- Top wall of a hollow robot forearm; it also lets the cable conduit in and out.
- Two side walls stand 92 mm apart. Measured from the elbow axis, their top edges pass 48 mm above it at 340 mm behind, 86 mm at the elbow, and 62 mm at 1,420 mm ahead.
- Conduit: 28 mm, with a 40 mm plug already fitted. It enters on a slant about 400 mm ahead of the elbow and leaves 1,240 mm ahead. The openings take edge trim 3 mm thick.
- A 12 mm lifting ridge stands on top, 16 to 28 mm to one side of the middle, from 450 mm ahead of the elbow to 300 mm behind it.
- Load: up to 7,840 Nm of bending at the elbow, falling to nothing at the wrist. The bottom wall lies about 144 mm away (mid-planes) at the first opening.
- 200 a year.

The top edges turn by only 7 degrees, over the elbow. One strip kinked there replaces two and keeps a seam away from the highest moment. It is laser-cut from 6 mm S355, 92 mm wide to fit between the walls, and about 1,760 mm long.

Two slots of 110 x 50 mm let the conduit through. With the trim in, 44 mm remain for the 40 mm plug, and the length lets the conduit pass at a slant. The slots sit 14 mm off the middle, away from the ridge, with 5 mm of plate between.

The first slot is the weakest place: 42 x 6 = 252 mm² are left. The moment there reaches about 5,800 Nm, so with no help from the side walls the stress is 5,800 / 0.1435 / 252 = 160 MPa, under half of yield. The second slot, near the wrist, sees far less.

CAD program (FreeCAD, mm):

```python
"""Forearm back.

The origin lies on the elbow axis, midway between the side walls. The wrist is toward -X and the top toward +Y; UP, along Z, points across the arm.
"""

import FreeCAD as App
import Part
from FreeCAD import Vector

UP = Vector(0, 0, 1)
FOREARM = 1420
BEAM_HALF = 52
BEAM_T = 6
NOSE_R = 62
BEAM_ROOM = BEAM_HALF - BEAM_T
BACK_PATH = [(340, 48), (0, 86), (-FOREARM, NOSE_R)]
CONDUIT_Z, CONDUIT_SLOT, CONDUIT_IN, CONDUIT_OUT = -14, (110, 50), -400, -1240  # the slots pass the conduit's plug


def fold(path, thickness, radius, width):
    """A bent strip: path is its outer face, and it bends to the left."""
    start, bend, end = [Vector(x, y, -width / 2) for x, y in path]
    m = UP.cross(bend - start).normalize()
    n = UP.cross(end - bend).normalize()
    middle = (m + n).normalize()
    centre = bend + middle * ((radius + thickness) / middle.dot(m))
    outer = [centre - d * (radius + thickness) for d in (m, middle, n)]
    inner = [centre - d * radius for d in (n, middle, m)]
    start_in, end_in = start + m * thickness, end + n * thickness
    edges = [
        Part.LineSegment(start, outer[0]),
        Part.Arc(*outer),
        Part.LineSegment(outer[2], end),
        Part.LineSegment(end, end_in),
        Part.LineSegment(end_in, inner[0]),
        Part.Arc(*inner),
        Part.LineSegment(inner[2], start_in),
        Part.LineSegment(start_in, start),
    ]
    return Part.Face(Part.Wire([e.toShape() for e in edges])).extrude(Vector(0, 0, width))


def height_on(path, x):
    """y at x on a line through points."""
    a, b = next((a, b) for a, b in zip(path, path[1:]) if min(a[0], b[0]) <= x <= max(a[0], b[0]))
    return a[1] + (b[1] - a[1]) * (x - a[0]) / (b[0] - a[0])


def conduit_slots():
    along = (Vector(*BACK_PATH[1]) - Vector(*BACK_PATH[2])).normalize()
    inward = along.cross(UP)
    length, width = CONDUIT_SLOT
    side = UP * (width / 2)
    straight = along * ((length - width) / 2)
    tip = along * (length / 2)
    slots = []
    for x in (CONDUIT_IN, CONDUIT_OUT):
        # start above the outer face and run out past the inner one
        c = Vector(x, height_on(BACK_PATH, x), CONDUIT_Z) - inward * BEAM_T
        edges = [
            Part.LineSegment(c - straight - side, c + straight - side),
            Part.Arc(c + straight - side, c + tip, c + straight + side),
            Part.LineSegment(c + straight + side, c - straight + side),
            Part.Arc(c - straight + side, c - tip, c - straight - side),
        ]
        face = Part.Face(Part.Wire([e.toShape() for e in edges]))
        slots.append(face.extrude(inward * (3 * BEAM_T)))
    return slots


part = fold(BACK_PATH, BEAM_T, BEAM_T, 2 * BEAM_ROOM)
for slot in conduit_slots():
    part = part.cut(slot)

result = part
Part.show(result)
```
